The flat top of the mower's hood is 1.5 mm steel, and the field between its two welded ribs is wide enough to drum. Please design something that stiffens this field, starting from the right-hand rib.

Origin is the middle of the hood's top, x to the right, y to the far end. The rib is 18 mm high. The top edge facing you runs straight from (108, −377) to (298, 377), and its flank slopes down at 45° toward you. The other rib's foot crosses y = 52 at x = −171.

Your top must be level with the rib's, so that branches slide over both. A vent hole already sits in the hood at (120, 0), and any hollow that you close must include it. The piece stays on for good, and should look like part of the hood. Rain and knocks from branches are the only loads. 200 a year.

A raised triangle has the fewest sides to close, and the rib already provides one. So I fold only two flanks and leave the third side open against the rib, where a weld closes it.

The top's point is at (−48, 52), and its base runs along the rib from y −247 to 55. The two folded edges are about 346 and 259 mm long. The vent at (120, 0) lies well inside.

Both flanks slope at 45°, like the rib's, and bring the top to 18 mm. Their ends at the rib follow its slope: at the foot the long flank is cut back by 5.2 mm and the short one by 11.2 mm, measured along the fold. Cut back by 37.8 and 20.3 mm, they would stop about 33 and 9 mm short of the rib; no weld closes such wedges, and rain would run in and down the vent. The gap left for the weld is 0.2 to 0.3 mm at the foot and widens to about 1.1 mm at the fold. That is less than the sheet's thickness, so the weld closes it with filler rod.

The sheet is 1.5 mm DC01, the same as the hood, so both edges of the seam melt alike. Laser cutting and two bends need no tool at this volume. The cut edges all lie in the weld, so they need no deburring.

CAD program (OpenSCAD, mm):

```openscad
// Hood relief. A raised triangle with its tip at the origin; its open side lies on the right rib's flank.

$fn = 96;
eps = 0.01;

SKIN = 1.5;
SEAM = 0.2;
HOOD = 910;
HOOD_CHAMFER = 60;
HOOD_FACE = HOOD / 2;
HOOD_FLAT = HOOD_FACE - HOOD_CHAMFER;
RIB_H = 18;
RIB_W = 74;
RIB_SKEW = 190;
RIB_X = 240;
RIB_END = HOOD_FLAT - RIB_H;
RELIEF_TIP = [-48, 52];
RELIEF_FRONT = -247;
RELIEF_BACK = 55;

function setback(t, r, angle) = (r + t) * tan(angle / 2);
function unit(v) = v / norm(v);
function angle_between(u, v) = acos(unit(u) * unit(v));
function rib_flank(y) = [RIB_X - RIB_W / 2 + y * RIB_SKEW / (2 * RIB_END), y];

// The outline with each edge moved in by its own amount.
function inset(corners, backs) =
    let (n = len(corners),
         ways = [for (k = [0:n - 1]) unit(corners[(k + 1) % n] - corners[k])])
    [for (k = [0:n - 1])
        let (j = (k + n - 1) % n, u = ways[j], v = ways[k])
        corners[k] + (v * backs[j] - u * backs[k]) / cross(u, v)];

// A flat of sheet that lies under the XY plane.
module leaf(outline, t) {
    translate([0, 0, -t])
        linear_extrude(t)
            polygon(outline);
}

// Bends the sheet downward about x; the children lie in the frame of the next flat.
module bend(length, t, r, angle) {
    depth = r + t;
    steps = ceil($fn * angle / 360);
    arc = [for (i = [0:steps]) angle * i / steps];
    tail = eps * [cos(angle), -sin(angle)];
    outer = [for (a = arc) [depth * sin(a), depth * cos(a) - depth]];
    inner = [for (a = arc) [r * sin(a), r * cos(a) - depth]];

    rotate([90, 0, 90])
        linear_extrude(length, center = true)
            polygon(concat(
                [[-eps, 0]], outer, [outer[steps] + tail, inner[steps] + tail],
                [for (i = [steps:-1:0]) inner[i]], [[-eps, -t]]
            ));

    translate([0, 0, -depth])
        rotate([-angle, 0, 0])
            translate([0, 0, depth])
                children();
}

// On the edge from a to b of an anticlockwise outline, with y pointing outward.
module on_edge(a, b) {
    way = a - b;
    translate((a + b) / 2)
        rotate(atan2(way.y, way.x))
            children();
}

SKIN_BACK = setback(SKIN, SKIN, 45);
RIB_SLANT = (RIB_H - SKIN * cos(45)) * sqrt(2);

front = rib_flank(RELIEF_FRONT) - RELIEF_TIP;
rear = rib_flank(RELIEF_BACK) - RELIEF_TIP;
along = unit(rear - front);
corners = inset([[0, 0], front, rear], [SKIN_BACK, SKIN + SEAM, SKIN_BACK]);
tip = corners[0];
near = corners[1];
far = corners[2];
ends = [for (p = [near, far]) p - unit(p - tip) * SKIN];
mitre = 1 / tan(angle_between(front, rear) / 2);
spread = SKIN_BACK + RIB_H - 2 * SKIN * cos(45);

module flange(way, end, open_side) {
    half = norm(end - tip) / 2;
    flat = RIB_SLANT - SKIN_BACK;
    corner = angle_between(end - tip, open_side);
    trim = (RIB_H - SKIN - spread * cos(corner)) / sin(corner) - SKIN + SEAM;
    outline = [
        [-half, 0],
        [half, 0],
        [half + spread * mitre - SEAM, flat],
        [trim - half, flat]
    ];

    on_edge(way > 0 ? tip : end, way > 0 ? end : tip)
        bend(2 * half, SKIN, SKIN, 45)
            leaf([for (p = outline) [way * p.x, p.y]], SKIN);
}

union() {
    leaf([tip, ends[0], near + along * 10, far - along * 10, ends[1]], SKIN);
    flange(1, ends[0], -along);
    flange(-1, ends[1], along);
}
```
